This part joins a robotic hand to its arm. Datum: centre of the arm's bolt circle, on the mounting face; x toward the thumb, z up.

- Arm: four M3 screws on a 14 mm circle, at 45°, driven from below and reaching 4 to 7 mm in; 5 mm clear bore.
- Palm: upright acrylic, back face 13.5 in front of the datum, with 2.7 holes at (−13.5, 5.3), (6.5, 5.3) and (−19.2, 34).
- Through the palm comes a servo case, 23 × 12.2, centred at (3.8, 16.6), its long side falling 10° toward the thumb; M2 ear screws 28 apart.
- Also through it: M2.5 screw (28.1, 15.2), M3 stud (−19.5, 18.8), cable tie (−17, 23.5) and (−17, 28.5).
- Room: 25 behind the palm's back; above z = 19.5, only x −23.9 to 9, and above z = 27, only x −23.9 to −14.6, for the fingers' servos.
- Load: 5 N from any side, and a knock of 10 N on an open fingertip, both 175 above the mounting face.
- 300 a year, indoors.

The knock is the worst load, 10 × 175 = 1750 N mm at the mounting face, and it has to turn a corner from an upright palm to a flat foot. One bent sheet does that without a joint. I take 2 mm aluminium 5052-H32, which bends well, with an inside radius of 2, laser-cut and then bent. The two lower palm holes end 0.05 mm from the bend, which would pull them out of shape, so these two are drilled and tapped after bending. I estimate about 150 MPa at worst, against 195 that it bears; this is still to be tested.

The arm's screws come from below, so the foot has four 4.2 mm holes for clinch nuts. The upright is tapped M2.5 at the palm's three holes, which gives over four turns of thread in 2 mm.

The servo sits in the middle of the upright, so the window for it is open at the top and the plate forks round the case. A narrow arm rises on one side to the upper hole, which spreads the three screws over 28.7 mm of height. The foot tapers toward its rear end.

CAD program (build123d, mm):

```python
"""Wrist plate. The brief's datum lies at x 3.5, y 18, z 0 here; y runs toward the back of the hand."""

from collections import namedtuple
from build123d import *

SHEET = 4.5  # black cast acrylic
THUMB_CHEEK_T = 8  # the thumb's root bearing
M2, M2_5, M3 = 2, 2.5, 3
CLEAR = {M2: 2.2, M2_5: 2.7, M3: 3.4}
CUT_CLEAR = {M2: 2.4, M2_5: 2.9}  # slots and cut holes for a screw
CLINCH_SHANK = (4.2, 0.9)
CHEEK_Z = -SHEET / 2
THUMB_TRAVEL = (-71, 6.5)  # shut, its tip lies over the ring finger's
Middle = namedtuple("Middle", "name length strut stop corners")
THUMB_MIDDLE = Middle("Thumb middle phalanx", 20.5, (-9.5, 2), (4.5, 11),
                      [(-6.5, -8, 4.5), (8.5, -8, 7), (7.5, 8, 20), (7.3, 27.5, 6.5), (-7.5, 27.5, 6.5), (-6.5, 7.5, 5), (-13.5, 5.5, 3), (-13.5, -1.5, 3), (-7, -2, 1)])
Link = namedtuple("Link", "name length width bends")
STRAIGHT_LINK = Link("Thumb tip link", 13.5, 4.6, [])
THUMB_TILT = 20
THUMB_BOLT = 5.5
SERVO_L, SERVO_W, SERVO_AXIS = 23, 12.2, 6.1
EAR_PITCH = 28
SERVO_MID = SERVO_AXIS - SERVO_L / 2
WINDOW, WINDOW_R = (SERVO_L + 0.5, SERVO_W + 0.5), 0.8  # mates with the micro servo case
LEAD_NOTCH = (1.4, 5)  # the lead passes through it, folded against the case's end
Digit = namedtuple("Digit", "name root fan curl travel middle link servo rod")
THUMB = Digit("thumb", (37.4, 15), -90 - THUMB_TILT, -70, THUMB_TRAVEL, THUMB_MIDDLE, STRAIGHT_LINK, (2, 17.5, 100), 33)
COVER_MID = 3.5
POST_HALF = 18.7
POST_Z = 52.5
POSTS = [(COVER_MID - POST_HALF, POST_Z), (COVER_MID + POST_HALF, POST_Z), (-16, 18.8)]
WRIST_T, WRIST_R = 2, 2  # sheet, and the inside of its bend
WRIST_BEND = WRIST_T + WRIST_R  # where upright and foot become flat, from their outer faces
WRIST_LEFT, WRIST_RIGHT = -19.5, 27
WRIST_Z, WRIST_BOLT = 5.3, 10
WRIST_TOP_BOLT = (-15.7, 34)  # through the palm
WRIST_CENTRE, WRIST_PCD, WRIST_BORE = (COVER_MID, 18), 14, 5  # mates with any bracket for a standard servo's 25T hub: 4 x M3 on PCD 14, screwed from the arm's side
WRIST_ARM = [(-11.5, 26.9, 3), (-15.1, 26.9, 1.5), (-15.1, 30.1, 1.5), (-11.7, 31.5, 1), (-11.7, 38, 3.5), (WRIST_LEFT, 38, 3.5)]  # between two servos, notched for the lead tie
WRIST_UPRIGHT = [(WRIST_LEFT, WRIST_BEND, 0), (WRIST_RIGHT, WRIST_BEND, 0), (WRIST_RIGHT, 7, 2), (33.7, 11, 3), (36.5, 18.8, 3), (15, 18.8, 0), (0, 21, 0), *WRIST_ARM]
WRIST_FOOT = [(WRIST_LEFT, SHEET + WRIST_BEND, 0), (WRIST_RIGHT, SHEET + WRIST_BEND, 0), (WRIST_RIGHT, 13, 2),
              *[(WRIST_CENTRE[0] + side * 7.5, WRIST_CENTRE[1] + 9.6, 4.6) for side in (1, -1)], (WRIST_LEFT, 13, 2)]
LEAD_TIE, TIE_HOLE, TIE_SPAN = (-13.5, 26), 3.2, 5  # through two holes, it holds three servo leads down at the palm's front


def on_palm(digit):
    """A digit's frame in the palm's sketch: x across the digit, y along its foot."""
    return Pos(*digit.root) * Rot(0, 0, digit.fan)


def servo_on_palm(digit):
    x, z, lean = digit.servo
    return Pos(x, z) * Rot(0, 0, -90 - lean)


def flat(place):
    return round(place.position.X, 3), round(place.position.Y, 3)


THUMB_SEAT = on_palm(THUMB) * Pos(CHEEK_Z + THUMB_CHEEK_T / 2, 0)
THUMB_FEET = [flat(THUMB_SEAT * Pos(0, side * THUMB_BOLT)) for side in (-1, 1)]  # inner, outer
WRIST_BOLTS = [(-WRIST_BOLT, WRIST_Z), (WRIST_BOLT, WRIST_Z), WRIST_TOP_BOLT]
WRIST_NUTS = [flat(Pos(*WRIST_CENTRE) * p) for p in PolarLocations(WRIST_PCD / 2, 4, 45)]
TIE_HOLES = [(LEAD_TIE[0], LEAD_TIE[1] + side * TIE_SPAN / 2) for side in (-1, 1)]


def outline(corners):
    with BuildSketch() as sketch:
        with BuildLine():
            FilletPolyline(*[c[:2] for c in corners], radius=[c[2] for c in corners], close=True)
        make_face()
    return sketch.sketch


def wrist_upright():
    """The upright of the wrist plate, without its tapped holes."""
    with BuildSketch() as sketch:
        add(outline(WRIST_UPRIGHT))
        with Locations(servo_on_palm(THUMB)):
            add(servo_window(), mode=Mode.SUBTRACT)
        for across, places in ((CLEAR[M3], POSTS[-1:]), (TIE_HOLE, TIE_HOLES[:1]), (CUT_CLEAR[M2_5], THUMB_FEET[:1])):
            with Locations(*places):
                Circle(across / 2, mode=Mode.SUBTRACT)
    return sketch.sketch


def wrist_foot():
    """Its foot, without the holes for the nuts."""
    with BuildSketch() as sketch:
        add(outline(WRIST_FOOT))
        with Locations(WRIST_CENTRE):
            Circle(WRIST_BORE / 2, mode=Mode.SUBTRACT)
    return sketch.sketch


def servo_window():
    """A window for the case, with a keyhole for each ear's screw and a notch for the lead."""
    with BuildSketch() as sketch:
        with Locations((SERVO_MID, 0)):
            RectangleRounded(*WINDOW, WINDOW_R)
            SlotCenterToCenter(EAR_PITCH, CUT_CLEAR[M2])
        with Locations((SERVO_AXIS, 0)):
            Rectangle(2 * LEAD_NOTCH[0], LEAD_NOTCH[1])
    return sketch.sketch


back = Plane.XZ.offset(-SHEET - WRIST_T)
with BuildPart() as angle:
    extrude(wrist_foot(), amount=WRIST_T, dir=(0, 0, 1))
    with BuildSketch(Plane.YZ.offset(WRIST_LEFT)):
        with Locations((SHEET + WRIST_BEND, WRIST_BEND)):
            Circle(WRIST_BEND)
            Circle(WRIST_R, mode=Mode.SUBTRACT)
            Rectangle(WRIST_BEND, WRIST_BEND, align=Align.MAX, mode=Mode.INTERSECT)
    extrude(amount=WRIST_RIGHT - WRIST_LEFT)
    with BuildSketch(back):
        add(wrist_upright())
    extrude(amount=WRIST_T)
    with Locations(*[back * Pos(*at, WRIST_T) for at in WRIST_BOLTS]):
        Hole(M2_5 / 2, WRIST_T)
    with Locations(*[(*at, WRIST_T) for at in WRIST_NUTS]):
        Hole(CLINCH_SHANK[0] / 2, WRIST_T)

result = angle.part
```
